A small ball bearing, a magnet ring and a shim sit on the end of a steel tube in a robot joint, and something has to clamp them there for good. The tube ends in an M20 × 1 thread.

Take the bearing's outer face as zero. Depending on the shim, the tube stands 4.4 to 6 mm above it. The bearing's inner ring reaches from 10 to 11 mm radius, with a 0.3 mm chamfer at the bore. The outer ring begins just outside and must stay free: the two turn against each other at up to 30 rpm. Wires leave the tube's mouth and loop outward, so nothing may stand above the tube's end or outside 15 mm radius.

There is no working load beyond the clamping. Fitters have ordinary spanners. Room temperature, dry, behind a cover.

The piece only clamps, so an aluminium nut is strong enough. Turned from 24 mm hexagon bar, it gets its spanner flats without any milling.

It is 4 mm high: four turns of the fine thread, and still 0.4 mm below the tube's end when the tube stands lowest. The corners are turned down to 13.5 mm radius, inside the 15 mm allowed.

The underside decides the rest. A collar of 10.7 mm radius and 0.4 mm height touches the bearing. It ends inside the inner ring's edge, so it presses on about 0.4 mm of flat beyond the chamfer, and the rest of the nut stays 0.4 mm off the outer ring. A flat-bottomed nut would drag on both rings and lock the bearing.

Nothing in the nut's shape keeps it from working loose as the joint turns to and fro. Medium threadlocker does that, put sparingly in the nut's thread so that none runs into the bearing.

The model, in build123d:

```python
"""Large tube nut."""

import math
from build123d import *

MODULE = dict(
    name=("Large", "Small"),
    r=(58, 37.5),  # barrel
    tee=(67.9, 47.3),  # output face to the port's axis
    port=(67.9, 47.35),  # module's axis to the port's face
    blend=(14, 10),  # width of the blend between barrel and port
    rim=(114, 73), slant=(15, 22),  # slanted opening, on the axis
    top=(140, 104.5), crown=(7, 11), dome=(1.5, 2), cap_wall=(2.5, 1.8),  # cap
    cap_ribs=((), ((180, 36), (160, 27))),  # angle and length of the low ribs on the cap's long side
    post_r=(49.5, 29), post_angles=((45, 135, 225, 315), (60, 180, 300)),  # cap screws and all that stands under them
    nose_r=(56.5, 36.1), nose_z=(7.6, 6.5), band_z=(9, 8),  # seat of slide ring and band; an open spanner 3.6 or 3.2 thick passes under the nose
    flange_t=(3, 2.5), hub_z=(10, 8), boss=(6, 6),  # output flange
    screw=(4, 3), screw_r=(51, 31.5), screw_length=(12, 8),  # connection screws
    washer=(8, 6), washer_t=(0.8, 0.6), slot=(4.3, 3.2),  # ISO 10644, captive under the heads: about 215 MPa on the flange at 3 and 1.3 N m
    keyhole=(8.4, 6.6), twist=(7.5, 9.5),  # so that the washers bear mostly clear of the keyholes
    pilot_r=(46.5, 28), pilot_bore_r=(42.5, 25),
    wall=(2.2, 1.7), web=(4, 3), rib=(3, 2), socket=(40, 27), window_r=(10, 8),  # casting
    gear=(25, 14), gear_r=(55, 35), gear_length=(34, 23.5), brim=(3, 2.5),  # hat-type strain wave unit
    spline_r=(42.5, 25), spline_t=(10, 6), mesh_r=(31.75, 17.8), recess_r=(34, 19),
    race_r=(44.5, 26.1), roller=(4.6, 3), rollers=(48, 40),  # crossed roller bearing
    gear_screws=(12, 8), outer_pcr=(51, 32), inner_pcr=(38.5, 22), outer_length=(30, 25), inner_length=(30, 20),
    stator_r=(42.5, 25), gap_r=(31.5, 17.5), stack=(23, 14), winding=(5.5, 4), bare=(2.2, 1.6), rotor_r=(25.5, 13),  # motor
    shaft_r=(15, 8.5), shaft_bore_r=(11.5, 6), cam_seat_r=(17, 10), seal_r=(19, 11), seal_od=(48, 28), track_w=(13, 9),
    bearing_r=(21, 13), bearing_w=(7, 5), wave_h=(2, 1.4), wave_id=(35, 21.4), wave_t=(0.5, 0.3),  # the front bearing floats on the wave washer
    # The rear bearing's flange is clamped to the housing and takes the wave generator's thrust, 120 and 40 N at peak torque, both ways
    collar_r=(22.5, 14), collar_t=(1.5, 1.1), clamp_bore_r=(19.5, 12), clamp_pcr=(26, 17.5),
    carrier_r=(47, 28), carrier_t=(2, 1.5), sleeve=(3, 2.5), rear_wall=(3, 2),
    tube_r=(10, 5), tube_bore_r=(8.5, 4), tube_bearing_r=(13.5, 7.5), bush_wall=(1, 0.5),
    nut_flats=(24, 13), nut_r=(13.5, 7.3), nut_h=(4, 2.5), nut_pitch=(1, 0.5), tube_thread=(6.7, 4.9), shim_r=(14, 6),  # the nut clamps shim, magnet ring and bearing on the output tube
    star_r=(44, 25), brake_r=(46.5, 28.5), brake_angle=(105, 135),  # the tips run about 0.9 clear of posts and fence
    star_arms=(3, 4), star_ring_r=(21, 13), star_t=(1.2, 1), star_root=(11, 6), star_tip=(2.6, 2.2), star_fillet=(20, 6),
    guide_wall=(3.5, 2.2), guide_core=(16, 0),  # the brake pin's boss takes the star's blow; the large one is cored from both ends
    # Slip clutch: bronze on steel at friction 0.15 to 0.25 holds 140 to 240 and 28 to 47 N m at the joint
    clutch_r=(22, 14), cone_d=((30.5, 43), (17.3, 27.7)), cone_t=(0.65, 0.4), cone_free=(1.55, 1), cone_fitted=(0.9, 0.55), cone_newtons=(250, 80),
    clip_t=(1.5, 1), clip_groove_r=(14.3, 8.1), clip_edge=(2.4, 1.4), clip_back=(3.5, 2.3), clip_lug=(5, 3.8), clip_gap=(4.2, 3.3),  # DIN 471
    notch_r=(46.5, 28.5), notch_w=(12, 9),  # the power plugs pass from the port to the board
    groove_depth=(1.15, 1.25),  # an O-ring takes the play out of the code disc's hub
    disc_r=(26.5, 18.5), lines=(1350, 900), code_angle=(0, 180), magnet_r=(28, 15), pole_pairs=(64, 32),  # encoders
    board_r=(53.5, 33), board_bore_r=(20, 11.7), reader_bore_r=(16, 6.5), plate_r=(30, 20.5), cap_standoff=(21, 11),
    slots=((18, 22, 26), (10.5, 14, 17.5)),  # radii of the rear plate's curved slots
    plug_r=(45, 26.5), encoder_plug_r=(34, 24.5), lead_angle=(245, 247), reader_plug_angle=(192, 234),
    plugs=(dict(port_power=63, port_bus=343, tube_power=151, tube_bus=329, motor=281, brake=86, encoder=170, wrist_power=122),
           dict(port_power=80, port_bus=339, tube_power=161, tube_bus=319, motor=275, brake=106, encoder=203)),
    rated=(108, 11), peak=(150, 28),  # N m at the output; rated is the gear's limit for mean torque, which the motor exceeds
    running=(67, 7.8), motor_torque=(2.4, 0.42), motor_rpm=(3600, 3800),  # the gear's nominal torque at 2000 rpm; the motor makes 40 and 38 V at 180 deg/s
    motor_amps=(9.8, 1.1),  # rms at rated torque and 70 % gear efficiency; standing, one phase carries up to 13.9 or 1.6 A, and 19.2 or 4 A at peak torque
    lead=("AWG14", "AWG22"), lead_pitch=(2.5, 1.5), lead_window=(10, 8), motor_notch=((6.5, 21), (4, 11)),  # the notch's reach inward of the motor's socket, and its width
    tie_turn=(42, 56), loop=(dict(power=150, bus=75), dict(power=150, bus=90)),  # degrees from a plug to its pair's tie on the rear plate, and how far the pair loops on from there
    tails=(dict(port_power=37, port_bus=27, tube_power=39, tube_bus=37, wrist_power=36), dict(port_power=28, port_bus=22, tube_power=30, tube_bus=31)),  # from plug to tie
    lead_crest=(36, 25), free_lengths=(dict(motor=90, brake=32, encoder=42), dict(motor=65, brake=30, encoder=32)),
)
PORT_STEP = 0.3
CAP_TAPER = 3.5
BEARING_Z = 4.5
DISC_GAP, CODE_T, LINES_AN_INCH, POLE_W, TRACK_GAP = 2.4, 0.6, 225, 1.28, 3.6  # as the optical and the magnetic reader ask
CLUTCH_Z = 4
CLUTCH_WALL = 1.5
CLUTCH_WASHER_T = 1
BRAKE_SHANK = 18
BRAKE_STROKE = 3.5
BRAKE_HEAD_H = 3
SPRING_FITTED = 6
POST_H = 8
COOLING_T = 2
PAD_T = 0.5
BOARD_T = 1.6
PLATE_T = 0.8
BOARD_STANDOFF = 6
PLATE_STANDOFF = 6
TUBE_BEARING_W = 4
TUBE_BEARING_FLANGE = 0.8
MAGNET_T = 2.3
SHIM_T, SHIM_RANGE = 1, 0.8  # picked for each joint, in steps of 0.1, so that the magnet ring runs 0.3 to 0.4 over its reader


class Module:
    """One column of MODULE."""

    def __init__(self, column):
        vars(self).update({key: pair[column] for key, pair in MODULE.items()})


def tan(degrees):
    return math.tan(math.radians(degrees))


def stacked(j):
    """Adds the heights that a module's parts stack up to."""
    j.port_r = j.r - PORT_STEP
    j.dome_x = j.r * tan(CAP_TAPER) * tan(j.slant)
    j.seat = j.hub_z + j.gear_length  # the gear's brim lies here
    j.race_z = j.hub_z + j.spline_t + 0.5
    j.cam_z = j.hub_z + j.spline_t + 4
    j.stack_z = j.seat + j.carrier_t + 1 + j.winding
    j.stack_top = j.stack_z + j.stack
    j.deck = j.stack_top + j.winding + 1 + j.rear_wall  # back of the rear wall
    j.tail_z = j.deck + 2  # back of the rear bearing
    j.rear_z = j.tail_z - j.bearing_w
    j.collar_z = j.tail_z - j.collar_t
    j.wave_z = BEARING_Z - j.wave_h
    j.sleeve_r = j.stator_r + j.sleeve
    j.cooling_z = j.deck + POST_H
    j.pin_z = j.cooling_z - BRAKE_HEAD_H - BRAKE_STROKE
    j.spring_z = j.pin_z - BRAKE_SHANK - SPRING_FITTED
    j.star_z = j.deck + CLUTCH_Z + CLUTCH_WALL
    j.cone_z = j.star_z + j.star_t + CLUTCH_WASHER_T
    j.board_z = j.cooling_z + COOLING_T + PAD_T
    j.code_z = j.board_z + BOARD_T + DISC_GAP
    j.clips = (j.cone_z + j.cone_fitted, j.code_z + CODE_T)  # behind the clutch, and behind the code disc
    j.shaft_end = j.clips[1] + j.clip_t + j.clip_edge
    j.cord_z = (sum(j.clips) + j.clip_t) / 2
    j.code_r = j.lines / LINES_AN_INCH * 25.4 / math.tau
    j.nonius_r = j.pole_pairs * POLE_W / math.pi - TRACK_GAP / 2
    j.reader_z = j.board_z + BOARD_T + BOARD_STANDOFF
    j.plate_z = j.reader_z + BOARD_T + PLATE_STANDOFF
    j.steady_z = j.plate_z + PLATE_T + TUBE_BEARING_FLANGE - TUBE_BEARING_W
    j.shim_z = j.steady_z - MAGNET_T - SHIM_T
    j.tube_end = j.steady_z + TUBE_BEARING_W + j.nut_h + SHIM_RANGE + 0.4
    j.cap_seat = j.plate_z + PLATE_T + j.cap_standoff
    j.port_thread = j.screw_length - j.flange_t + 1
    j.gear_thread = j.race_z + j.outer_length - j.seat + 1.5
    return j


LARGE = stacked(Module(0))


def broken(corners):
    """An outline of (r, z) corners; a third number is that corner's chamfer."""
    points = []
    for k, (r, z, *size) in enumerate(corners):
        for other in (corners[k - 1], corners[(k + 1) % len(corners)]) if size else ():
            share = size[0] / math.dist((r, z), other[:2])
            points.append((r + (other[0] - r) * share, z + (other[1] - z) * share))
        if not size:
            points.append((r, z))
    return points


def half_section(corners, rounds=()):
    """The sketch of a turned shape; rounds: (corner's index, radius)."""
    with BuildSketch(Plane.XZ) as section:
        with BuildLine():
            Polyline(broken(corners), close=True)
        make_face()
        for k, radius in rounds:
            fillet(section.vertices().sort_by_distance(corners[k][:2])[0], radius)
    return section.sketch


def tube_nut_profile(j):
    """Its collar bears on the inner ring only."""
    r = j.tube_r
    return [(r, 0), (r + 0.7, 0), (r + 0.7, 0.4), (j.nut_r, 0.4, 0.3), (j.nut_r, j.nut_h), (r, j.nut_h)]


def hexagon(across_flats, z=0, turn=30):
    with BuildSketch(Plane.XY.offset(z)) as section:
        RegularPolygon(across_flats / 2, 6, major_radius=False, rotation=turn)
    return section.sketch


L = LARGE
j = L

with BuildPart() as nut:
    revolve(half_section(tube_nut_profile(j)), Axis.Z)
    extrude(hexagon(j.nut_flats, turn=0), j.nut_h, mode=Mode.INTERSECT)

result = nut.part
```
